A drone's nose camera hangs between two of these side pieces, and the pilot tilts it by hand from level to 45 degrees up.

Datum: the tilt axis; x toward the tail, z up.

- Camera side: M2 threads on the axis and, when level, 6 mm below it. The camera weighs 8.2 g, centred 3 mm below the axis.
- Cross brace: M2 screw at (−7.5, −15.5).
- Outside stands a guard, 0.2 mm from the camera. It has a pocket 1.3 deep and 4 wide, centred at x = 2.3, running up from z = 0, and a rebate of the same depth below z = 0, as far forward as x = −10.5. Between them the guard is an open frame: behind x = −10.5 it is clear from z = −11.2 to 9.3, with its upper front corner rounded to a radius of 13.4 about (−2.5, −4.1).
- Floor plate at z = −15.2, behind x = −4. Deck at z = 12.3.
- The setting must hold at 10 g without a separate lock, and the travel needs firm ends.
- 6,000 a year, the same piece on both sides.

The gap between camera and pocket is 0.2 + 1.3 = 1.5 mm, so a flat plate of that thickness fills it. Routed phenolic laminate does this without tooling, and a flat piece fits either side as it is.

The upper camera screw is the pivot. The lower one runs in an arc slot of 6 mm radius, whose ends stop the camera at level and at 45 degrees. Both screws squeeze the plate against the camera's case. At 10 g the camera pulls with 0.8 N at 3 mm, or 2.4 N mm. One lower screw clamped at 100 N, with a friction of 0.15, resists with 90 N mm.

The foot reaches down and forward to the brace, whose screw clamps it to the guard. One screw alone would let the plate swing, so a tab 3.9 mm wide at the top sits in the guard's 4 mm pocket.

The model, in CadQuery:

```python
"""Cheek. About the tilt axis: x toward the tail, y up (the brief's z).
Names in _Y and _Z are places on the whole craft, y toward the tail and z up."""

from math import cos, degrees, radians, sin
import cadquery as cq

M2 = 2
M2_CLEAR = 2.2
HEAD_H = 1.3
PLATE_T = 3
RING_T = 1.5
CHEEK_T = 1.5
RING_RISE = 24
DECK_RISE = 2
BAY_H = RING_RISE + RING_T + DECK_RISE
Z_PLATE = HEAD_H
Z_BAY = Z_PLATE + PLATE_T
Z_DECK = Z_BAY + BAY_H
CORNER_R = 0.8
TONGUE_T = 3
FOOT_T = 4
BRACE_Y, BRACE_Z, BRACE_BOSS_R = -82, 4, 2.7
POCKET_Y = -72.2
POCKET_W = 4
TAB_PLAY = 0.1
PIVOT_Y, PIVOT_Z, LOCK_R = -74.5, 19.5, 6
TILT_MAX = 45


def rounded(corners, thickness):
    """A plate through corners (x, y, radius)."""
    plate = cq.Workplane("XY").polyline([c[:2] for c in corners]).close().extrude(thickness)
    for x, y, r in corners:
        if r:
            plate = plate.edges(cq.selectors.NearestToPointSelector((x, y, thickness / 2))).fillet(r)
    return plate


def polar(radius, angle):
    """The point at a radius and an angle in degrees about the tilt axis."""
    return radius * cos(radians(angle)), radius * sin(radians(angle))


front, back = (POCKET_Y - PIVOT_Y + s * (POCKET_W - TAB_PLAY) / 2 for s in (-1, 1))
low, high = Z_BAY - PIVOT_Z + TAB_PLAY, Z_DECK - PIVOT_Z - TAB_PLAY
under, over, r = low + FOOT_T + 1, high - TONGUE_T - 1, CORNER_R
eye, boss = (BRACE_Y - PIVOT_Y, BRACE_Z - PIVOT_Z), BRACE_BOSS_R - TAB_PLAY  # the foot reaches to the brace
nose, heel, sole = eye[0] - boss, eye[0] + boss, eye[1] - boss
outline = [(back, low, 0.4), (back, under, r), (8, under, 2), (8, over, 2), (back, over, r), (back, high, 0.4), (front, high, 0.4),
           (front, over, r), (-4.5, over, 3), (nose, 1.5, 4), (nose, sole, 2.5), (heel, sole, 2), (heel, low, r)]
spare = degrees((M2_CLEAR - M2) / 2 / LOCK_R)

start, end = 270 - TILT_MAX + spare, 270 - spare
middle = (start + end) / 2
inner, outer = LOCK_R - M2_CLEAR / 2, LOCK_R + M2_CLEAR / 2
way = (
    cq.Workplane("XY")
    .moveTo(*polar(outer, start))
    .threePointArc(polar(outer, middle), polar(outer, end))
    .tangentArcPoint(polar(inner, end), relative=False)
    .threePointArc(polar(inner, middle), polar(inner, start))
    .tangentArcPoint(polar(outer, start), relative=False)
    .close()
    .extrude(CHEEK_T)
)
holes = cq.Workplane("XY").pushPoints([(0, 0), eye]).circle(M2_CLEAR / 2).extrude(CHEEK_T)

cheek = rounded(outline, CHEEK_T).cut(holes).cut(way)  # the ends of the way stop the tilt

result = cheek
```
